The outboard tail fins of an underwater vehicle meet the ship's side first when it is hoisted. Design a soft guard for the fin's edge.

The fin is 8 mm aluminium plate. With x aft from its foremost corner and y outward from the axis of the nacelle that carries it:
- the leading edge runs from (4, 188) to (239, 313), where the corner is rounded to 25 mm;
- the outer edge runs on to (459, 283), rounded to 22 mm;
- the trailing edge drops from there to a round shroud at y = 205. The shroud widens forward to y = 235 at x = 247;
- a 22 mm eye goes through the plate at (419, 254).

The guard must not stand out past y = 330, where the vehicle's main bumper ends, and must not touch the shroud. Sea water, sun and deck oil. Eight a year.

A guard that wraps a thin plate on three sides and has soft edges is a moulding. Chloroprene stands sea water, sun and oil, and bonds to the fin.

- **Slot:** the fin's own outline, 8 mm wide, so the guard locates itself on the corners and cannot be bonded on askew.
- **Cheeks:** the guard is 24 mm thick, which leaves 8 mm of rubber on each face and a large area for the bond.
- **Eye:** the cheeks cover it, so no rope can be tied there. Fill it flush with epoxy before the guard is bonded on, or the sea presses the rubber into the air that is left in it.
- **Nose:** about 12 mm of rubber stands beyond the outer edge and up to about 24 mm beyond the leading edge, which takes blows from ahead. The highest point is near y = 327, inside the limit.
- **Tail end:** it runs about 26 mm past the fin's tip and reaches down over the rear corner, but stays about 10 mm off the shroud.
- **Edges:** rounded to 5 mm, so ropes slide off.

The model, in build123d:

```python
"""Fin guard. x runs aft and is 1435 at the fin's foremost corner; y is outward from the nacelle's axis; z = 0 is the middle of the fin's plate."""

import math
from build123d import *

def sin(a):
    return math.sin(math.radians(a))


def cos(a):
    return math.cos(math.radians(a))


def tan(a):
    return math.tan(math.radians(a))


def outline(points, plane=Plane.XY):
    """A sketch through (u, v) corners; (u, v, r) rounds that corner."""
    with BuildSketch() as sketch:
        with BuildLine():
            Polyline([p[:2] for p in points], close=True)
        make_face()
        for p in points:
            if len(p) > 2:
                fillet(sketch.vertices().sort_by_distance((p[0], p[1], 0))[0], p[2])
    face = sketch.face()
    return plane * (face if face.normal_at().Z > 0 else -face)


NACELLE_R = 210
JOINT_X = 1228
NECK_W = 26
CONE_ARC = 430
CONE_A = 17.6
CONE_TURN = (JOINT_X + NECK_W + CONE_ARC * sin(CONE_A), NACELLE_R - CONE_ARC * (1 - cos(CONE_A)))


def cone_r(x):
    if x < CONE_TURN[0]:
        return NACELLE_R - CONE_ARC + math.sqrt(CONE_ARC**2 - (x - JOINT_X - NECK_W) ** 2)
    return CONE_TURN[1] - (x - CONE_TURN[0]) * tan(CONE_A)


SHROUD_X = 1895
SHROUD_L = 213
SHROUD_R = 205
SHROUD_A = 8
FIN_T = 8
FIN_ROOT = 1435
FIN_APEX = (1674, 313)
FIN_TIP = (1894, 283)
GUARD, GUARD_T = [(1468, 204, 8), (1547, 273, 30), (1662, 328, 25), (1922, 291, 18), (1914, 236, 12), (1811, 226, 8), (1784, 270, 8), (1665, 277, 15), (1581, 186, 10), (1512, 182, 10)], 24
SHROUD_FRONT = SHROUD_X - SHROUD_L


def shroud_r(x):
    return SHROUD_R + (SHROUD_X - x) * tan(SHROUD_A)


def fin_outline():
    """x is the station, y the radius."""
    step = SHROUD_FRONT - 1
    return outline([(FIN_ROOT, cone_r(FIN_ROOT) + 0.5), (step, cone_r(step) + 0.5), (step, shroud_r(step)), (FIN_TIP[0], shroud_r(FIN_TIP[0])), (*FIN_TIP, 22), (*FIN_APEX, 25), (FIN_ROOT + 4, cone_r(FIN_ROOT) + 14)])


def guard_body():
    with BuildPart() as guard:
        extrude(outline(GUARD), GUARD_T / 2, both=True)
        fillet(guard.edges().filter_by(Plane.XY), 5)
    return guard.part


with BuildPart() as guard:
    add(guard_body())
    extrude(fin_outline(), FIN_T / 2, both=True, mode=Mode.SUBTRACT)

result = guard.part
```
